Where a servo's lead leaves its plastic body, something must keep the wires from chafing, kinking at the wall and pulling on their solder joints. The lead is flat, three cores of 1.4 mm side by side. It passes through a notch 6 mm wide and 3 mm high in a wall 1.7 mm thick, which is open at the top until a second body part closes it. Outside the wall the part may stand out 6 mm; use is indoors and dry, and 100,000 servos are built a year, by hand.

An open notch lets the part be threaded on the lead first and then trapped as the body closes, with no glue or clip. It has to be soft, so it is injection moulded in TPE.

The waist is 6 mm wide but 3.3 mm high, 0.3 mm more than the notch. Closing the body squeezes it onto the lead, and that grip takes part of a tug off the solder. A 7.2 × 4.4 mm flange inside and a 7 × 4.8 mm collar outside hold it in the wall, with 0.05 mm of play along the lead.

Outside, a sleeve tapers from 6.6 × 4.4 to 5.6 × 3.2 mm and ends 5.3 mm from the wall. It grows softer toward its tip, so the lead bends in a curve and not at an edge.

The passage is a 4.2 × 1.4 mm slot that fits the three cores. A side core forms it.

The part in CadQuery (millimetres):

```python
"""Grommet."""

import cadquery as cq

WALL = 1.7
LAP_PLAY = 0.05
CORE_D = 1.4
WAIST, WAIST_SQUEEZE = (6, 3), 0.3  # the notch squeezes the grommet onto the lead
FLANGE, FLANGE_L = (7.2, 4.4), 1.1
GROMMET_COLLAR, GROMMET_COLLAR_L = (7, 4.8), 1.2
GROMMET_ROOT, GROMMET_TIP, GROMMET_L = (6.6, 4.4), (5.6, 3.2), 5.3


def lead_section(size, radius=0.8):
    return cq.Sketch().rect(*size).vertices().fillet(radius)


def make_grommet():
    """About the lead, from the outer face of the end wall."""
    root = lead_section(GROMMET_ROOT).moved(cq.Location(cq.Vector(0, 0, GROMMET_L - GROMMET_COLLAR_L)))
    grommet = (
        cq.Workplane("YZ")
        .workplane(offset=-GROMMET_L)
        .placeSketch(lead_section(GROMMET_TIP), root)
        .loft()
        .faces("<X")
        .edges()
        .fillet(0.3)
    )
    collar = cq.Workplane("YZ").placeSketch(lead_section(GROMMET_COLLAR)).extrude(-GROMMET_COLLAR_L)
    waist = (
        cq.Workplane("YZ")
        .placeSketch(lead_section((WAIST[0], WAIST[1] + WAIST_SQUEEZE), 0.3))
        .extrude(WALL + LAP_PLAY)
    )
    flange = (
        cq.Workplane("YZ")
        .workplane(offset=WALL + LAP_PLAY)
        .placeSketch(lead_section(FLANGE))
        .extrude(FLANGE_L)
    )
    slot = cq.Workplane("YZ").slot2D(3 * CORE_D, CORE_D).extrude(GROMMET_L, both=True)
    return grommet.union(collar).union(waist).union(flange).cut(slot)


result = make_grommet()
```
